- Shows a two-digit display and three status lamps through the front of a disk shelf's left ear.
- Datum: centre of the display opening, on the back of the ear's front wall. The wall is 1.5 mm thick.
- Openings in the wall: display 13.4 x 10 mm; three 3 mm lamp holes, 5.5 mm left and 13.5, 19.5 and 25.5 mm up.
- Keep clear behind the wall: a button in an 8 mm hole, 2.5 mm right and 23 mm up, and a 5 mm screw post, 2.5 mm right and 13 mm up.
- The ear is 15.8 mm wide inside at its open back and 15.4 mm at the front wall, where corners of 0.65 mm radius leave 14.1 mm flat.
- The circuit board's face is 6 mm behind the datum, with small lamps on it.
- An outer cover with 3.6 mm lamp holes begins 4 to 5 mm in front of the ear.
- Light from one lamp should not be taken for its neighbour's.
- No load but handling. 20,000 a year.

One clear piece can serve the display and all three lamps, which saves placing four small ones. It is moulded in polycarbonate and bonded to the back of the wall.

A plate 1.2 mm thick carries everything. Round the display it is 14.1 x 13 mm, which gives a rim for the glue. Above that it narrows to a strip along the left side, whose edge stays 3 mm from the screw post and 1.5 mm from the button's hole.

The window is a block 13.1 x 9.7 mm, with 0.15 mm of play all round, and stands 0.5 mm proud of the wall. Each lamp has its own round light pipe, 2.8 mm thick at the plate. It runs 5.8 mm forward, to about where the cover's holes begin, and tapers by 1 degree for the mould. Behind the plate the pipes go on for 2.8 mm and end 2 mm from the board, close over the lamps, so that each collects mostly its own light.

CAD program (FreeCAD, mm):

```python
"""Lens. Display window and three light pipes, bonded into the left ear block.

The brief's datum lies at (0, -17.5, 132) here; x runs right, y to the rear, z up.
"""

import math

import FreeCAD as App
import Part
from FreeCAD import Vector

BLOCK_D = 19
BLOCK_WALL = 1.5
DISPLAY = (13.4, 10)
DISPLAY_Z = 132
LAMPS = [(-5.5, z) for z in (157.5, 151.5, 145.5)]
LENS_W = 7.05

FRONT = Vector(0, -1, 0)
REAR = Vector(0, 1, 0)

y = BLOCK_WALL - BLOCK_D
top = LAMPS[0][1] + 2.5

outline = [
    (-LENS_W, DISPLAY_Z - 6.5),
    (LENS_W, DISPLAY_Z - 6.5),
    (LENS_W, DISPLAY_Z + 6.5),
    (-3, DISPLAY_Z + 6.5),
    (-3, top),
    (-LENS_W, top),
]
points = [Vector(x, y, z) for x, z in outline]
plate = Part.Face(Part.makePolygon(points + points[:1])).extrude(REAR * 1.2)

width, height = (s - 0.3 for s in DISPLAY)
window = Part.makeBox(width, 2, height, Vector(-width / 2, y - 2, DISPLAY_Z - height / 2))

tip_radius = 2.8 / 2 - 5.8 * math.tan(math.radians(1))
pipes = [Part.makeCone(2.8 / 2, tip_radius, 5.8, Vector(x, y, z), FRONT) for x, z in LAMPS]
stubs = [Part.makeCylinder(2.6 / 2, 2.8, Vector(x, y + 1.2, z), REAR) for x, z in LAMPS]

result = plate.multiFuse([window] + pipes + stubs).removeSplitter()
Part.show(result)
```
